Two gearmotors in a waist pack wind ropes that move a prosthetic foot. This frame holds motors and rope housings in line. Datum: midway between the shafts on the gearheads' faces; z along the shafts, y up.

- Gearheads at x = ±23: pilot 28 mm, 2 mm high; four M4 on a 35 mm circle; 12 mm shafts.
- Drums, 28 mm across with rope, from z = 5.5 to 33. They go on from the free end.
- Housing ends with M6 stems enter from below at (x, z) = (-35.5, 17.65), (-10.5, 19.25), (10.5, 19.25) and (35.5, 20.85). They must adjust by 10 mm, and each pushes with up to 1,420 N.
- An outer bearing plate at z = 33, in exact register.
- Sheet brackets on top, and a belt plate on the +x side.
- Room across: 109 mm. 5 a year.

Motors pull one way and housings push the other, so the shortest stiff path between them is a channel. The web carries the gearheads and the lower wall the housings. Bent sheet would be too thin for the M6 threads, so I mill 6061 from a block.

The walls are 8 mm thick. Each housing end screws straight in and is its own adjuster. Screwed far out it may have only 5 mm of thread left in the wall: 1,420 N over the core cylinder, π × 5 × 5 mm, is 18 MPa.

The web is 5 mm, with 28.03 mm pilot seats and countersunk screws, which keep the heads out of the drums' way. Inside, 38 mm between the walls clears the wound drums, and the open sides let fingers reach the ropes.

The far end has four M4 threads and two reamed dowel holes for the bearing plate. Outside it measures 90 × 54 × 33 mm, with more M4 threads for the top brackets and the belt plate.

The model, in build123d:

```python
"""Drive frame."""

import math
from build123d import *

PITCH = {2.5: 0.45, 3: 0.5, 4: 0.7, 5: 0.8, 6: 1, 8: 1.25}
CORE = {2.5: 2.05, 3: 2.5, 4: 3.3, 5: 4.2, 6: 5, 8: 6.8}
CLEAR = {2.5: 2.9, 3: 3.4, 4: 4.5, 5: 5.5, 6: 6.6}
SINK = {4: 9, 6: 13.5}  # countersinks for ISO 10642
DOWEL_D = 4
DOWEL_TIGHT = 3.98
REAM_STOCK, REAM_RUN = 0.2, 1.5  # the drill before a reamer: so much smaller, so much deeper
DRIVE_X = 23  # each gearmotor from the middle
GEARHEAD_PCD = 35
GEARHEAD_BOLTS = [(x * GEARHEAD_PCD / 2 * math.sqrt(0.5), y * GEARHEAD_PCD / 2 * math.sqrt(0.5)) for x in (1, -1) for y in (1, -1)]
FRAME_W, FRAME_H, FRAME_L, FRAME_WEB, FRAME_WALL, FRAME_R, FRAME_HOLE = 90, 54, 33, 5, 8, 2, 20
PILOT_SEAT, PILOT_SEAT_H = 28.03, 2.2
WALL_Y = (FRAME_H - FRAME_WALL) / 2
PLATE_SCREWS = [(x * DRIVE_X, y * WALL_Y) for x in (1, -1) for y in (1, -1)]
PLATE_DOWELS = [(0, WALL_Y), (0, -WALL_Y)]
TOP_SCREW_X, TRAY_SCREW_Z, MOUNT_SCREW_Z = 12, 8, 24
DRUM_R = 12.5  # to the rear rope's centre
DRUM_AT = 5.5
LEAD = 3.2
ROPE_AT = (DRUM_AT + FRAME_L) / 2
SEAT_PLACES = [(side * DRIVE_X + way * DRUM_R, ROPE_AT + (side + way) * LEAD / 4) for side in (-1, 1) for way in (-1, 1)]  # the outer two carry the rear ropes
BACK_SCREW_Y = 22.5
BACK_SCREWS = [(BACK_SCREW_Y, 8), (BACK_SCREW_Y, 25), (-BACK_SCREW_Y, 8)]  # y and z, on the frame's side
PLATE_THREAD_L, BACK_THREAD_L, DOWEL_DEEP = 9, 8, 7
TOP_SCREWS = [(side * TOP_SCREW_X, z) for side in (1, -1) for z in (TRAY_SCREW_Z, MOUNT_SCREW_Z)]
CUT = Mode.SUBTRACT
FROM_BASE = (Align.CENTER, Align.CENTER, Align.MIN)


def block(x0, x1, y0, y1, z0, z1, mode=Mode.ADD):
    with Locations(((x0 + x1) / 2, (y0 + y1) / 2, (z0 + z1) / 2)):
        Box(abs(x1 - x0), abs(y1 - y0), abs(z1 - z0), mode=mode)


def rod(d, at, along, length, mode=Mode.ADD):
    with Locations(Plane(at, z_dir=along)):
        Cylinder(d / 2, length, align=FROM_BASE, mode=mode)


def disc(d, z0, z1, at=(0, 0), mode=Mode.ADD):
    rod(d, (*at, z0), (0, 0, z1 - z0), abs(z1 - z0), mode)


def hole(d, at, along, depth):
    rod(d, at, along, depth, CUT)


def tapped(m, at, along, depth):
    """A blind thread; the core hole runs three pitches further."""
    hole(m, at, along, depth)
    hole(CORE[m], at, along, depth + 3 * PITCH[m])


def mouth(wide, d, at, along):
    with Locations(Plane(at, z_dir=along)):
        Cone(wide / 2, d / 2, (wide - d) / 2, align=FROM_BASE, mode=CUT)


def countersink(m, at, along):
    mouth(SINK[m], CLEAR[m], at, along)


def outline(points, plane=Plane.XY):
    """A face from corners (x, y) or (x, y, radius)."""
    with BuildSketch(plane) as face:
        with BuildLine():
            Polyline([p[:2] for p in points], close=True)
        make_face()
        for p in points:
            if len(p) > 2 and p[2]:
                fillet(face.vertices().sort_by_distance((*p[:2], 0))[0], p[2])
    return face.sketch


def rounded_rectangle(length, width, r):
    return [(x * length / 2, y * width / 2, r) for x, y in ((1, -1), (1, 1), (-1, 1), (-1, -1))]


def frame_outline():
    return rounded_rectangle(FRAME_W, FRAME_H, FRAME_R)


inside = FRAME_H / 2 - FRAME_WALL
with BuildPart() as channel:
    extrude(outline(frame_outline()), FRAME_L)
    block(-FRAME_W, FRAME_W, -inside, inside, FRAME_WEB, FRAME_L, CUT)
    for x in (DRIVE_X, -DRIVE_X):
        disc(FRAME_HOLE, 0, FRAME_WEB, (x, 0), CUT)
        disc(PILOT_SEAT, 0, PILOT_SEAT_H, (x, 0), CUT)
        for u, v in GEARHEAD_BOLTS:
            disc(CLEAR[4], 0, FRAME_WEB, (x + u, v), CUT)
            countersink(4, (x + u, v, FRAME_WEB), (0, 0, -1))
    for at in PLATE_SCREWS:
        tapped(4, (*at, FRAME_L), (0, 0, -1), PLATE_THREAD_L)
    for at in PLATE_DOWELS:
        hole(DOWEL_TIGHT, (*at, FRAME_L), (0, 0, -1), DOWEL_DEEP)
        hole(DOWEL_D - REAM_STOCK, (*at, FRAME_L), (0, 0, -1), DOWEL_DEEP + REAM_RUN)
    for x, z in SEAT_PLACES:
        hole(6, (x, -FRAME_H / 2, z), (0, 1, 0), FRAME_WALL)
    for y, z in BACK_SCREWS:
        tapped(4, (FRAME_W / 2, y, z), (-1, 0, 0), BACK_THREAD_L)
    for x, z in TOP_SCREWS:
        hole(4, (x, FRAME_H / 2, z), (0, -1, 0), FRAME_WALL)

result = channel.part
```
